- Staff use this piece to press the back of an artificial lip, and so tune how it speaks. Visitors must still see the lip.
- Datum: the line where two lips meet, on a flat wall; heights are measured away from that line.
- Lip: a soft, water-filled tube along the wall. Its back is at height 19.5 over the middle 30 mm and falls to 18.9 at 25 mm to either side. It is widest 7.5 mm off the wall.
- Two M4 studs in the wall at height 35.8, 12 mm either side of the middle, 18 mm long, with thumb nuts 10 across and 8 high.
- Travel from the middle setting: 2 mm toward the lip, 3 mm away, locked finger-tight.
- Clamps stand 35 mm either side of the middle.
- 8 a year.

Clear acrylic keeps the lip in view; the plate is routed from 10 mm sheet and polished. That thickness reaches past the lip's widest line, 7.5 mm off the wall, so the edge presses where the lip is fullest. It also leaves exactly 8 mm of stud for the nuts.

The plate is 50 × 24 mm and stays 10 mm clear of the clamps. Its working edge is hollowed by 0.8 mm in the middle, because the lip's back falls away to the sides. At the middle setting the gap is then about 0.8 to 1.1 mm along the edge, and the 2 mm of inward travel presses the lip almost evenly. Corners of 3 mm radius keep points off the rubber. A square outer edge, 2.5 mm past the lip's widest line, presses into latex only 0.3 mm thick and can cut it. The outline is therefore rounded to 1 mm radius on both faces, so the plate can go on either way round. The working edge stays flat up to 9 mm off the wall, still past the widest line.

Two slots, 4.2 mm wide with 5 mm between their end centres, give the travel and stop it at both ends. Two studs keep the plate from turning as the nuts are tightened.

The model, in FreeCAD:

```python
"""Lip guide. y = 0 runs through the ends of the working edge, 19.8 mm from the lip line at the middle setting; z = 0 is the wall."""

import math

import FreeCAD as App
import Part
from FreeCAD import Vector

PLAY = 0.1  # on each side of a stud
GUIDE_W, GUIDE_H, GUIDE_T, GUIDE_BOW, GUIDE_SLOTS, GUIDE_STUD, GUIDE_IN, GUIDE_OUT = 50, 24, 10, 0.8, (-12, 12), 16, 2, 3
GUIDE_ROUND = 1  # radius along the outline on both faces: a square edge can cut the latex
CORNER = 3  # radius of the outline's corners


def flip(p):
    """The same point on the left half."""
    return Vector(-p.x, p.y, p.z)


def arc(a, b, c):
    return Part.Arc(a, b, c).toShape()


def line(a, b):
    return Part.LineSegment(a, b).toShape()


# The working edge is an arc, and the lower corners are tangent to it and to the sides
bow_radius = ((GUIDE_W / 2) ** 2 + GUIDE_BOW ** 2) / (2 * GUIDE_BOW)
bow_centre = Vector(0, GUIDE_BOW - bow_radius, 0)
corner_x = GUIDE_W / 2 - CORNER
low_centre = Vector(corner_x, bow_centre.y + math.sqrt((bow_radius + CORNER) ** 2 - corner_x ** 2), 0)
high_centre = Vector(corner_x, GUIDE_H - CORNER, 0)

down = (bow_centre - low_centre).normalize()
low_start = low_centre + down * CORNER
low_mid = low_centre + (down + Vector(1, 0, 0)).normalize() * CORNER
low_end = low_centre + Vector(CORNER, 0, 0)
high_start = high_centre + Vector(CORNER, 0, 0)
high_mid = high_centre + Vector(1, 1, 0).normalize() * CORNER
high_end = high_centre + Vector(0, CORNER, 0)

outline = Part.Wire([
    arc(flip(low_start), Vector(0, GUIDE_BOW, 0), low_start),
    arc(low_start, low_mid, low_end),
    line(low_end, high_start),
    arc(high_start, high_mid, high_end),
    line(high_end, flip(high_end)),
    arc(flip(high_end), flip(high_mid), flip(high_start)),
    line(flip(high_start), flip(low_end)),
    arc(flip(low_end), flip(low_mid), flip(low_start)),
])
guide = Part.Face(outline).extrude(Vector(0, 0, GUIDE_T))

# Both outlines, without the upright edges between them
guide = guide.makeFillet(GUIDE_ROUND, [e for e in guide.Edges if abs(e.CenterOfMass.z - GUIDE_T / 2) > GUIDE_T / 4])

r = 2 + PLAY
y0, y1 = GUIDE_STUD - GUIDE_OUT, GUIDE_STUD + GUIDE_IN
for x in GUIDE_SLOTS:
    slot = Part.Wire([
        line(Vector(x + r, y0, 0), Vector(x + r, y1, 0)),
        arc(Vector(x + r, y1, 0), Vector(x, y1 + r, 0), Vector(x - r, y1, 0)),
        line(Vector(x - r, y1, 0), Vector(x - r, y0, 0)),
        arc(Vector(x - r, y0, 0), Vector(x, y0 - r, 0), Vector(x + r, y0, 0)),
    ])
    cutter = Part.Face(slot).extrude(Vector(0, 0, GUIDE_T + 2))
    guide = guide.cut(cutter.translated(Vector(0, 0, -1)))

result = guide
Part.show(result)
```
